Yearly need: 4,000. The part sets the belt tension of a tracked tug by spreading two flat plates that point at it from opposite sides.

Datum is its own axis. Each plate is 4.76 thick and ends in a nose 8 wide, square to the line between them. The noses must stand 18 mm from the axis at mid setting, and be adjustable from 16 to 20 in steps of no more than 0.5, always both alike. Each pushes back with up to 1.2 kN, and the setting must not creep while the plates' bolts are still loose.

The part turns with a square tube of 12.7, corner radius 2.5, which runs through to a second one like it at the far side of the belt. It lies in a channel 45.4 high. The fitter turns it by hand from its open face with a common tool. Rain and road dirt reach it.

A smooth spiral of the same rise would slope about 5 degrees, 0.5 / (18 × 0.314) = 0.09, so only friction would keep the noses from pushing it round, and grease or shaking could let it creep. This outline has flats instead: nine on each side, from 16 to 20 mm off the axis in steps of 0.5, each turned 18 degrees from the last. Every flat reaches past the line of push on both sides, so the force passes through it and the cam stays put. Two equal spirals, half a turn apart, move both noses alike.

The shortest contact is at the last flat, about 3.5 mm long: 1,200 / (3.5 × 4.76) = 72 MPa. S355 keeps its corners under that.

The square hole is 12.9, for 0.1 of play a side on the tube. Two 4 mm holes, opposite each other on a radius of 13.5, take a pin spanner.

It measures about 40 across, so it turns freely in the channel. An outline like this costs the laser nothing extra. Plating follows.

The part in OpenSCAD (millimetres):

```openscad
// Tension cam. Two spirals of flat steps. A plate's push passes through the step that it bears on, so the cam stays where it is turned.

$fn = 96;

PLATE = 4.76;  // most steel plate
// of each wheel, each way; a step stretches the cords by 2, which is 440 N
TENSION = 2;
TENSION_STEP = 0.5;
CAM_R = 18;  // to the middle step
CAM_STEP_ANGLE = 18;
CAM_NOSE = 4;  // half the width of the plate ends that bear on it
// for a pin spanner
CAM_KEY_R = 13.5;
CAM_KEY_ANGLE = 60;
CAM_KEY_D = 4;
CAM_TUBE_W = 12.7;
CAM_TUBE_R = 2.5;
CAM_PLAY = 0.2;

steps = round(TENSION / TENSION_STEP);

function on_step(k, along) =
    let (r = CAM_R + k * TENSION_STEP, a = k * CAM_STEP_ANGLE)
    [r * cos(a) - along * sin(a), r * sin(a) + along * cos(a)];

corners = [
    for (k = [-steps : steps - 1])
        on_step(k, (CAM_R + k * TENSION_STEP) * tan(CAM_STEP_ANGLE / 2) + TENSION_STEP / sin(CAM_STEP_ANGLE))
];
spiral = concat([on_step(-steps, -2 * CAM_NOSE)], corners, [on_step(steps, CAM_NOSE / 2)]);

module rounded_square(w, r) {
    offset(r = r)
        square(w - 2 * r, center = true);
}

module cam() {
    linear_extrude(height = PLATE)
        difference() {
            polygon(concat(spiral, [for (p = spiral) -p]));
            rounded_square(CAM_TUBE_W + CAM_PLAY, CAM_TUBE_R);
            for (a = [0, 180])
                rotate(CAM_KEY_ANGLE + a)
                    translate([CAM_KEY_R, 0])
                        circle(d = CAM_KEY_D);
        }
}

cam();
```
